Each of the two fingers in a small gripper is a pair of parallel plates. Yours is the outer one, which widens the grip so that a block doesn't twist. Two per gripper make 4,000 a year.

Origin at the finger's pivot axis, x away from the opposite finger, y to the tip. Two spacers with M3 threads, 4.7 mm across flats, hold the plate at (-0.7, 16) and (-0.7, 47). The inner plate's jaw runs at x = -11.2, from y = 50.7 to 61.3, just short of the tip at y = 62, and both plates must touch the block together. The opposite finger's jaw closes to x = -11.3.

Keep clear of the pivot axis by 9 mm: a screwdriver goes in there when the hand is built. A finger presses with 1.5 N. The same plate must fit the left and the right finger.

The plate is flat and lightly loaded, so it is laser cut from 1.5 mm 5052 aluminium. With no bends or countersinks it can be turned over, and one shape serves both fingers.

It starts at y = 10.5, which leaves the screwdriver's path open, and ends at y = 62. The jaw stands at x = -11.2, level with the inner plate, and leaves 0.1 mm to the opposite finger when closed. Six points, 2 mm apart with 0.8 mm notches between them, bite on smooth blocks.

Two 3.2 mm holes take the spacers' screws. Weight at the fingertips loads the whole arm, so two windows are cut out of the blade. They stop 4.6 mm from each hole's centre, so 3 mm of metal stays round it for the screw head and the spacer.

CAD program (build123d, mm):

```python
"""Finger plate."""

from build123d import *

FINGER = 62
M3_CLEAR = 3.2
SHEET = 1.5
MODULE = 1.25
TEETH = 18
PITCH_R = MODULE * TEETH / 2
FINGER_BACK = [(4.3, 10.5), (4.3, 20.5), (7.8, 24), (7.8, 45.5), (-8.2, FINGER)]
FINGER_FRONT = [(-7.2, 45.5), (-7.2, 17), (-8.7, 15.3), (-8.7, 12), (-7.2, 10.5)]
SERRATIONS, SERRATION_PITCH, SERRATION_DEPTH = 6, 2, 0.8
JAW_X = 0.05 - PITCH_R
FINGER_WINDOWS = [[(3.8, 47), (3.8, 33.5), (-3.2, 38), (-3.2, 47)], [(-3.2, 34.5), (3.8, 30), (3.8, 25.5), (1.5, 23), (1.5, 18), (-3.2, 18)]]
SPACERS = [(-0.7, 16), (-0.7, 47)]
SPACER_LAND = 4.6
CUT = Mode.SUBTRACT


def finger_blade():
    """The part that all four finger plates share: serrated jaw, truss windows and spacer holes."""
    jaw = []
    for k in range(SERRATIONS):
        y = FINGER - 1 - k * SERRATION_PITCH
        jaw += [(JAW_X, y + 0.3), (JAW_X, y - 0.3)] + [(JAW_X + SERRATION_DEPTH, y - SERRATION_PITCH / 2)] * (k < SERRATIONS - 1)
    with BuildSketch() as windows:
        for corners in FINGER_WINDOWS:
            Polygon(*corners[::-1], align=None)
        with Locations(*SPACERS):
            Circle(SPACER_LAND, mode=CUT)
        fillet(windows.vertices(), 0.5)
    with BuildSketch() as blade:
        Polygon(*FINGER_BACK, (JAW_X + SERRATION_DEPTH, FINGER), *jaw, *FINGER_FRONT, align=None)
        fillet(blade.vertices().filter_by(lambda v: FINGER_BACK[0][1] + 1 < v.Y and v.X > JAW_X + 2), 1.5)
        add(windows.sketch, mode=CUT)
        with Locations(*SPACERS):
            Circle(M3_CLEAR / 2, mode=CUT)
    return blade.sketch


with BuildPart() as plate:
    extrude(finger_blade(), SHEET)
    fillet(plate.edges().filter_by(Axis.Z).group_by(Axis.Y)[0].sort_by(Axis.X)[-1], 3)

result = plate.part
```
